- The part fills the long outer bay of a drone's right wing, backs its thin skins, and leaves room for the aileron's servo.
- x runs outboard from the middle, y aft from the root's leading edge, z up from the chord plane.
- Rib faces: x 412 and x 910.
- Wing section: 12% thick, 2.5% camber at 40%. Chord 272 at x 412 and 226 at x 910; leading edges at y 3.4 and 9.5. Skins 0.9 to 1.3 mm of ASA.
- A spar closes the bay behind. Its front face runs from y 191 at x 412 to y 162 at x 910.
- Main tube: 19.8 mm, at y 78, z 6, already in place; it must slide, and the part goes on from below.
- Servo frame: 72 x 64, centred at x 612, y 114, turned 3.4°.
- Servo lead: from the inner rib to the servo at y 118, z 6.5, laid in from below.
- Air load 540 N/m²; 120 a year.

This bay is 498 mm long, far too much for a 0.9 mm skin to span. A routed foam core, bonded to both skins, divides it. Eight of its nine columns have cells about 45 mm long, one ahead of the tube and two behind, with 6 mm webs between columns.

The ninth column belongs to the servo. Its bay is 82 x 74 mm and square to the core, which still leaves about 3 mm round the turned frame. The cell ahead of it is 82 mm long as well, but only 43 mm wide. The upper skin is least supported over the servo's bay, which runs into the tube's open seat: there it spans 82 x 83 mm.

The core's rear face follows the spar with 0.12 mm for adhesive, so the spar is backed along its length. The tube's seat is 20 mm wide and open at the top, so the core is pushed up over the tube from below. A 20 mm wide channel, open below, takes the lead from the inner rib and ends at the servo; beyond it no channel is cut.

CAD program (CadQuery, mm):

```python
"""Outer core right. Here x runs toward the left wing, so the part lies at negative x, from -412 to -910."""

import math
import cadquery as cq

SIDES = (1, -1)  # upper, lower
PLY = 3
BOND = 0.12  # bond line between a skin and what lies under it
WING_ROWS = [(0, 0, 292), (300, 2, 282), (950, 10, 222)]  # x, leading edge, chord
FOIL_THICK, FOIL_CAMBER, FOIL_EDGE = 0.12, 0.025, 1.7  # four-digit aerofoil; half of its blunt trailing edge
NOSE_SKIN = 1.3
WING_LINING = NOSE_SKIN
TIP_X = WING_ROWS[-1][0]
SPAR_AT = (78, 6)  # y, z
SPAR_D = 20
CELL, CELL_R, CORE_WEB, CORE_NOSE = 54, 10.5, 6, 13  # the foam core's longest cell (but for the servo's column) and its corner, its webs and solid nose
CORE_WAY, CORE_WAY_Z = (106, 126), 11  # the core's channel for the wires
SERVO_ROOM = (82, 74)
RIB_XS = {"inner aileron": 409, "outer aileron": 910}  # inboard faces
AILERON_IN = (415, 207)
AILERON_OUT = (903, 178)
AILERON_SWEEP = math.degrees(math.atan2(AILERON_OUT[1] - AILERON_IN[1], AILERON_OUT[0] - AILERON_IN[0]))
AILERON_SERVO_X = 214
BRACKET_REACH = 13
SERVO_AHEAD = 72
SERVO_WINDOW = (AILERON_SERVO_X - 12, -SERVO_AHEAD - 9)


def block(xs, ys, zs):
    """A box between two values on each axis."""
    low = tuple(min(v) for v in (xs, ys, zs))
    return cq.Workplane("XY", origin=low).box(*(max(v) - min(v) for v in (xs, ys, zs)), centered=False)


def thickness_form(u):
    """Half thickness of a four-digit aerofoil of thickness 1."""
    return 5 * (0.2969 * math.sqrt(u) - 0.126 * u - 0.3516 * u ** 2 + 0.2843 * u ** 3 - 0.1036 * u ** 4)


def ordinate(u, chord, side):
    camber = (0.8 * u - u * u) / 0.16 if u < 0.4 else (0.2 + 0.8 * u - u * u) / 0.36
    return chord * (FOIL_CAMBER * camber + side * FOIL_THICK * thickness_form(u)) + side * FOIL_EDGE * u


def station(x):
    """Leading edge and chord of the wing at x."""
    a, b = WING_ROWS[:2] if x < WING_ROWS[1][0] else WING_ROWS[1:]
    return [u + (v - u) * (x - a[0]) / (b[0] - a[0]) for u, v in zip(a[1:], b[1:])]


def foil(lead, chord, side, inset=0):
    """Points (y, z) on the upper (1) or lower (-1) curve of the aerofoil, from nose to tail."""
    points = []
    for u in ((k / 24) ** 2 for k in range(25)):
        a, b = max(u - 1e-4, 0), min(u + 1e-4, 1)
        dy, dz = ((b - a) * chord, ordinate(b, chord, side) - ordinate(a, chord, side)) if u else (0, side)
        shift = side * inset / math.hypot(dy, dz)
        points.append((lead + u * chord + dz * shift, ordinate(u, chord, side) - dy * shift))
    points[-1] = (lead + chord - inset, points[-1][1])
    return points


def foil_outline(x, inset=0):
    upper, lower = (foil(*station(x), side, inset) for side in SIDES)
    parameters = [float(k) for k in range(len(upper))]
    return (
        cq.Workplane("YZ", origin=(x, 0, 0))
        .spline(upper, parameters=parameters)
        .lineTo(*lower[-1])
        .spline(lower[::-1], parameters=parameters)
        .wire()
        .val()
    )


def hinge_y(x):
    return AILERON_IN[1] + (x - AILERON_IN[0]) * math.tan(math.radians(AILERON_SWEEP))


def spar_y(x, behind=0):
    """The front face of the aileron spar at x, or a plane so far behind it."""
    return hinge_y(x) - (BRACKET_REACH + PLY - behind) / math.cos(math.radians(AILERON_SWEEP))


HINGE_PLAN = cq.Location((*AILERON_IN, 0)) * cq.Location((0, 0, 0), (0, 0, 1), AILERON_SWEEP)  # x along the left aileron's hinge
SERVO_BAY = (HINGE_PLAN * cq.Location((*SERVO_WINDOW, 0))).toTuple()[0]


def cell_spans(start, end):
    """Even cells that fill a length, with a web between them and at both ends."""
    count = math.ceil((end - start - CORE_WEB) / (CELL + CORE_WEB))
    pitch = (end - start - CORE_WEB) / count
    return [(start + CORE_WEB + k * pitch, start + (k + 1) * pitch) for k in range(count)]


def core_tail(x):
    return spar_y(x, -BOND)


def core_cells(start, end):
    """Each cell's span in x and in y. One of them is the servo's bay."""
    y = SPAR_AT[0]
    bay_xs, bay_ys = ((at - size / 2, at + size / 2) for at, size in zip(SERVO_BAY, SERVO_ROOM))
    cells = []
    for xs in [*cell_spans(start, bay_xs[0]), bay_xs, *cell_spans(bay_xs[1], end)]:
        behind = [bay_ys] if xs == bay_xs else cell_spans(y + SPAR_D / 2, core_tail(xs[1]))
        ahead = (station(xs[1])[0] + CORE_NOSE, y - SPAR_D / 2 - CORE_WEB)
        cells += [(xs, ys) for ys in (ahead, *behind)]
    return cells


def wing_core():
    """The wing's body with cells right through it, a seat from above for the spar, and a channel from below for the wires."""
    start, end = RIB_XS["inner aileron"] + PLY, RIB_XS["outer aileron"]
    body = cq.Solid.makeLoft([foil_outline(x, WING_LINING) for x in (start, end)], True)
    plan = (
        cq.Workplane("XY")
        .polyline([(start - 1, -10), (end + 1, -10), *((x, core_tail(x)) for x in (end + 1, start - 1))])
        .close()
        .extrude(40, both=True)
    )
    core = cq.Workplane(obj=body).intersect(plan)

    for xs, ys in core_cells(start, end):
        core = core.cut(block(xs, ys, (-40, 40)).edges("|Z").fillet(CELL_R))

    seat = (
        cq.Workplane("YZ")
        .center(SPAR_AT[0], SPAR_AT[1] + 20)
        .slot2D(40 + SPAR_D, SPAR_D, 90)
        .extrude(TIP_X, both=True)
    )
    way = block((start, SERVO_BAY[0]), CORE_WAY, (-40, CORE_WAY_Z))
    return core.cut(seat).cut(way)


left = wing_core()

result = left.mirror("YZ")
```
